Wires run through the middle of a robot joint, inside a motor shaft that spins at up to 3,630 rpm. They need a guard that turns with the slow output and also drives the output encoder.

Measure from the guard's front end, z = 0. There it is held in the output flange: a Ø24.5 seat, 7 mm deep. From z = 21 to 25 the motor shaft carries a lip seal for a Ø25 surface, which keeps grease out of the brake. Behind that, the shaft's bore is Ø27 up to z = 143.5. The encoder ring's hub, bore Ø24.5, sits from z = 145 to 153 and is clamped by an M2.5 set screw.

The guard is slid in from the front, through the seal. Inside it a Ø20.8 plastic sleeve must fit loosely. 2,000 a year.

The seal's lip rubs at π × 0.025 × 3630 / 60 = 4.8 m/s, so the tube needs a hard, smooth surface that doesn't rust. I turn it from 304 stainless, hard chrome it and then plunge grind the track under the lip to Ra 0.2 to 0.8 µm, because turning marks would pump grease past the seal.

It is 153 mm long with a Ø21 bore, which leaves the sleeve 0.2 mm. The Ø25 outside gives a 2 mm wall and runs 1 mm clear of the spinning shaft all round.

Both ends are stepped down. The front is Ø24.55 and is pressed into its seat with 0.05 mm of interference, so no screw takes up room beside the wires. The back is Ø24.48, a sliding fit in the encoder's hub, and lets the ring come off for service once its set screw is loose. That smaller end also goes through the seal first. Its chamfered tip is still Ø23.9, and a lip for Ø25 should start on about Ø22.5, so a greased plastic nose, tapered from Ø22 to Ø24.4, is plugged into the end while the guard is slid in. A short taper then opens the lip to Ø25.

The part in build123d (millimetres):

```python
"""Large cable tube, the guard. Its front end lies at z = -91 here, not at z = 0."""

import math
from types import SimpleNamespace
from build123d import *

SEAM_GAP = 0.5  # between a housing's end and the port that its output turns
CLOSE = 0.02
TUBE_PRESS = 0.05
HEAD_PLAY = 0.4
RIM_LIP = 0.8
LIP_SUNK = 0.4
SEAM_REBATE = (2, 1.15)
CAM_PILOT = 3
BEARING_WIDTH = 7
BEARING_SHOULDER = 1.5
STATOR_TOP = 15
CAN_TOP = 26
WEB_FOOT = 5.1
WEB_TOP = 10
MOUNT_HEIGHT = 16.5
POST_LAND = 4
BEARING_LIP = (1.2, 0.8)  # under the bearing of the cable tube: width and thickness
RING_THICK = 4
TRACK_WIDTH = 5
TUBE_STEP = 0.5
BOARD_THICK = 1.6
MAIN_PLUG, WRIST_PLUG, TOOL_PLUG, LARGE_MOTOR_PLUG, MEDIUM_MOTOR_PLUG, SMALL_MOTOR_PLUG = (SimpleNamespace(pitch=p, rows=n, high=h, amps=a) for p, n, h, a in (
    (4.2, 5, 19.5, 13), (2.5, 5, 14, 8), (2.5, 3, 14, 8), (5.7, 4, 25, 23), (4.2, 4, 19.5, 13), (2.5, 4, 14, 8)))
METRIC = {d: SimpleNamespace(pitch=p, head=h, key=k, clear=c, sunk=s) for d, p, h, k, c, s in (
    (2.5, 0.45, 4.5, 2, 2.9, 5), (3, 0.5, 5.5, 2.5, 3.4, 6), (4, 0.7, 7, 3, 4.5, 7.5), (5, 0.8, 8.5, 4, 5.5, 9.5), (6, 1, 10, 5, 6.6, 11))}
LOW_HEAD = {4: SimpleNamespace(high=2.8, key=2.5), 5: SimpleNamespace(high=3.5, key=3)}  # DIN 7984


class Size(SimpleNamespace):
    """A joint size. Its frame: z along the axis from output to cap, x out of the side port, the origin where they cross."""

    __hash__ = object.__hash__

    def __init__(self, **sizes):
        super().__init__(**sizes)
        self.end = SEAM_GAP - self.out
        self.slope = math.tan(math.radians(self.slant))
        self.seam_top = self.seam + self.slope * self.r
        self.rim_r = self.r - self.band
        self.lip_r = self.r - LIP_SUNK
        self.rim = RIM_LIP + self.band_width
        self.rim_screw_at = RIM_LIP + self.band_width / 2
        self.rim_bore = METRIC[self.rim_screw[0]].head + HEAD_PLAY
        self.rim_seat = LOW_HEAD[self.rim_screw[0]].high + self.head_sunk
        self.seam_ring = self.spigot - 2 * SEAM_REBATE[0]
        self.flange_face = -self.out - self.depth
        self.gear_face = 3 - self.out
        self.tube_foot = self.gear_face - 7
        self.tube_seat = self.tube[0] - TUBE_STEP
        self.flange_hole = self.tube[1] - 1
        self.ring_face = self.gear_face + self.spline_width
        self.hat_face = self.ring_face + self.ring_width
        self.shield_face = self.hat_face + self.hat_thick
        self.can_face = self.shield_face + self.plate
        self.shoulder = self.can_face + self.plate
        self.cam_face = self.gear_face + 3
        self.shaft_face = self.cam_face + self.cam_width - CAM_PILOT
        self.seal_track = self.front[0] + 2 * BEARING_SHOULDER
        self.front_bearing_at = self.shield_face + 2
        self.rotor_face = self.front_bearing_at + BEARING_WIDTH
        self.stator_face = self.rotor_face + 2
        self.core_top = STATOR_TOP - self.end_turn
        self.leads_floor = self.stator_d / 2 - 3.5
        self.brake_top = CAN_TOP + self.brake_height
        self.motor_ring_at = self.brake_top + 0.5
        self.shaft_end = self.motor_ring_at + RING_THICK
        self.motor_track_r = (self.track_d - TRACK_WIDTH) / 2
        self.web_foot = self.brake_top + WEB_FOOT
        self.tube_bearing_at = self.web_foot + BEARING_LIP[1]
        self.web_top = self.brake_top + WEB_TOP
        self.output_ring_at = self.web_top + 0.3
        self.output_track_r = (self.output_track_d - TRACK_WIDTH) / 2
        self.tube_top = self.web_top + RING_THICK
        self.channel = round(self.pillar_r / math.sqrt(2) - POST_LAND)
        self.board_at = self.brake_top + MOUNT_HEIGHT
        self.board_top = self.board_at + BOARD_THICK
        self.boss_foot = self.board_top + self.long_standoff
        self.cap_seat = self.boss_foot + 2.5


LARGE = Size(
    name="Large", r=75, belly=78, taper=8, out=87, port=108, seam=61, slant=22, top=111, crown=6, top_half=64.5, panel_half=48.5,
    band_width=9.5, band=1.7,  # the band covers the heads of the rim screws
    wall=6, blend_wall=9, spigot=132, link_slip=0.1, depth=14, rim_screw=(5, 12), rim_screws=20, head_sunk=0.2, seam_dowel=(4, 10), ledge=10, opening=120, tab_width=4,
    gear=32, ratio=120, gear_d=142, spline_d=110, flex_d=82, spline_width=20, ring_width=21, hat_thick=3, cam_width=14, outer_circle=132, inner_circle=100,
    gear_screw=(5, 40), output_screw=(5, 40), cam_screw=(4, 16), cam_circle=46, brake_screw=(4, 35), plate=4, spline_ring=87, brim_ring=118,
    stator_d=104, stator_bore=63, end_turn=7, can_d=112, leads_slot=14, front=(45, 58, "6809"), rear=(35, 47, "6807"), seal_d=54,
    spring_thick=0.5, spring_waves=5, preload=190, plug_way=0,
    shaft_head=56, rotor_seat=38, brake_seat=33, ring_seat=31, shaft_bore=27, tube=(25, 21), tube_seal=32, tube_bearing=(30, 37, "6706"), output_seal=130,
    brake_d=96, brake_height=22, brake_r=42, track_d=58, output_track_d=44, pillar_r=48, long_standoff=35, heat_pad=(48, 20), board_r=58, board_flat=52, board_hole=22,
    plugs=dict(port=(MAIN_PLUG, (36, 15)), tube=(MAIN_PLUG, (-27, 0)), motor=(LARGE_MOTOR_PLUG, (31, -13))), riser=58, wire=3.4, motor_wire=3.8,
    rated=280, peak=430, motor="1250 W, 3.3 Nm at 23 A rated, 6 Nm peak", brake_nm=5, brake_watts=15,
    grams=dict(flexspline=330, spline=640, outer=980, inner=700, cam=400, stator=900, winding=520, rotor=380, brake=690, disc=25, hub=45))


def chamfered(corners):
    """An outline of (radius, height) corners; a third number breaks that corner."""
    points = []
    for before, corner, after in zip([corners[-1], *corners], corners, [*corners[1:], corners[0]]):
        here = Vector(corner[:2])
        ends = [here + (Vector(other[:2]) - here).normalized() * corner[2] for other in (before, after)] if len(corner) > 2 else [here]
        points += [(p.X, p.Y) for p in ends]
    return points


def turned(corners):
    """The solid of revolution about Z of such an outline."""
    with BuildPart(mode=Mode.PRIVATE) as part:
        with BuildSketch(Plane.XZ):
            with BuildLine():
                Polyline(chamfered(corners), close=True)
            make_face()
        revolve(axis=Axis.Z)
    return part.part


def tube_outline(j):
    """Its foot is pressed into the output flange; its top slides into the hub of the output ring."""
    outer, inner, foot, top = j.tube[0] / 2, j.tube[1] / 2, (j.tube_seat + TUBE_PRESS) / 2, (j.tube_seat - CLOSE) / 2
    return [(inner, j.tube_foot, 0.3), (foot, j.tube_foot, 0.3), (foot, j.gear_face + 1), (outer, j.gear_face + 2), (outer, j.shaft_end - 2), (top, j.shaft_end - 1),
            (top, j.tube_top, 0.3), (inner, j.tube_top, 0.3)]


j = LARGE

with BuildPart() as part:
    add(turned(tube_outline(j)))

result = part.part
```
